A paint filter hangs by one M12 thread, and a hose pulls at its lower end. This part steadies the filter so that the thread isn't bent.

Datum: the lower of two M8 threads on an upright seat; the upper one is 45 mm above.
- The filter's axis is upright, 196 mm out from the seat's face and 13 mm forward of the threads.
- Its body is 100 mm across from 61 mm below the datum to 84 mm above, and wider higher up.
- A supplied rubber ring fits round the body and needs a 108 mm hole in a 5 mm wall.
- The hose pulls sideways with up to 150 N; at the ring this becomes about 200 N.
- The whole head tilts and rolls, in solvent mist, and must be light.
- 30 a year.

An angle bracket is enough: a shelf round the filter and a flange on the seat. I laser-cut it from 5 mm aluminium 5052 and bend it once, with a 10 mm inside radius. Steel of that thickness would weigh almost three times as much.

The shelf's underside lies 35 mm below the lower thread, on the filter's straight body. It is 136 mm wide, which leaves 14 mm beside the 108 mm hole. The rubber ring lets the filter move slightly without rubbing on metal.

The flange is 100 mm high with two 9 mm holes. They sit 13 mm behind its middle, because the threads are that far behind the filter's axis. A pull of 200 N at 196 mm bends the flange with 39 N m. In line with the screws the two holes leave 82 mm of its height. Without help from the shelf it would see 39,000 / (82 × 5² / 6) = 114 MPa there, about 60% of its yield.

The model, in CadQuery:

```python
"""Filter stay. Takes the pull of the paint line off the filter's thread.

The datum, the lower thread at the seat's face, lies at (75, -104, -435); x points forward and z up.
"""

import cadquery as cq

CLEAR = {3: 3.2, 4: 4.5, 5: 5.5, 6: 6.6, 8: 9, 10: 11, 12: 13.5, 16: 17.5, 20: 22}
MAST = 150
MAST_PARTING = 75
PAINT_AT = (-300, -235)
FILTER_STAY_Y, FILTER_STAY_Z, FILTER_STAY_T, FILTER_RING, FILTER_BOLTS = 104, -470, 5, 108, [(MAST_PARTING, -435), (MAST_PARTING, -390)]

GALLERY_Z = -62

x, y = MAST + GALLERY_Z, PAINT_AT[0]
outer = (-FILTER_STAY_Y, FILTER_STAY_Z)
inner = (-FILTER_STAY_Y - FILTER_STAY_T, FILTER_STAY_Z + FILTER_STAY_T)

stay = (
    cq.Workplane("YZ", origin=(x, 0, 0))
    .polyline([
        (y - 70, outer[1]),
        outer,
        (outer[0], FILTER_STAY_Z + 100),
        (inner[0], FILTER_STAY_Z + 100),
        inner,
        (y - 70, inner[1]),
    ])
    .close()
    .extrude(68, both=True)
    .edges(cq.selectors.NearestToPointSelector((x, *outer)))
    .fillet(10 + FILTER_STAY_T)
    .edges(cq.selectors.NearestToPointSelector((x, *inner)))
    .fillet(10)
)

ring = (
    cq.Workplane("XY", origin=(x, y, FILTER_STAY_Z))
    .circle(FILTER_RING / 2)
    .extrude(FILTER_STAY_T)
)
bolts = (
    cq.Workplane("XZ", origin=(0, -FILTER_STAY_Y, 0))
    .pushPoints(FILTER_BOLTS)
    .circle(CLEAR[8] / 2)
    .extrude(FILTER_STAY_T)
)

result = stay.cut(ring).cut(bolts)
```
